Inside a motor's terminal cap, the power lead must not slip when someone pulls on it with 60 N. The cap already holds one half of the grip; you design the other.

The lead is round, 6.5 mm over a PVC jacket. Use its axis and the middle of the grip as datum. The cap's half meets yours in the plane of the axis. It has two ribs, each 1.2 mm wide, 2 mm either side of the middle, that press 0.4 mm into the jacket. It also has pilot holes 5 mm deep for 2 x 6 mm tapping screws, 6.4 mm to each side of the axis.

A rubber grommet's rim, 9.4 mm across, ends 2.9 mm ahead of the middle and needs backing so that it cannot be drawn in. There is room for 19 mm across and 5 mm outward from the axis. It can reach 100 °C there. We use 50,000 a year.

A saddle with two ears does the job in one moulding. PBT-GF30 stands the heat and insulates beside the power cores.

One rib, 1.2 mm wide, crosses the middle of the groove and presses 0.4 mm into the jacket. It falls between the cap's two ribs with 0.8 mm free on each side, so the jacket is held in a slight wave and not only by friction. Whether that holds 60 N on warm PVC is to be tested.

The part is 5.6 mm long, so its front face lies 0.1 mm behind the grommet's rim and backs it. The arch is 1.35 mm thick and rises 4.6 mm from the axis, inside the 5 mm allowed. The ears are 2 mm thick and span 17.4 mm. Through their 2.2 mm holes the screws reach 4 mm into the pilots. The outer sides have 1° of draft.

The model, in CadQuery:

```python
"""Cord clamp. A saddle whose rib presses the jacket between the cradle's two; it also backs the grommet's rim. z = 0 on the lead's axis"""

import cadquery as cq

PT_CLEAR = 2.2
CAP_DRAFT = 1
LEAD_D = 6.5
CLAMP_SIZE = (5.6, 17.4, 2)
CLAMP_WALL = 1.35
CLAMP_SCREW_Y = 6.4
CLAMP_BITE = 0.4
CAP_RIB = 1.2


def ring(outside, bore, height):
    return (
        cq.Workplane("YZ")
        .circle(outside / 2)
        .circle(bore / 2)
        .extrude(height / 2, both=True)
    )


length, width, ear = CLAMP_SIZE
outline = (
    cq.Workplane("XY")
    .placeSketch(cq.Sketch().rect(length, width).vertices().fillet(1.5))
    .extrude(LEAD_D, taper=CAP_DRAFT)
)
screws = (
    cq.Workplane("XY")
    .pushPoints([(0, -CLAMP_SCREW_Y), (0, CLAMP_SCREW_Y)])
    .circle(PT_CLEAR / 2)
    .extrude(LEAD_D, both=True)
)
clamp = (
    cq.Workplane("YZ")
    .circle(LEAD_D / 2 + CLAMP_WALL)
    .extrude(length, both=True)
    .union(cq.Workplane("XY").box(2 * length, width + 1, 2 * ear))
    .cut(cq.Workplane("YZ").circle(LEAD_D / 2).extrude(2 * length, both=True))
    .union(ring(LEAD_D + CLAMP_WALL, LEAD_D - 2 * CLAMP_BITE, CAP_RIB))
    .intersect(outline)
    .cut(screws)
)

result = clamp
```
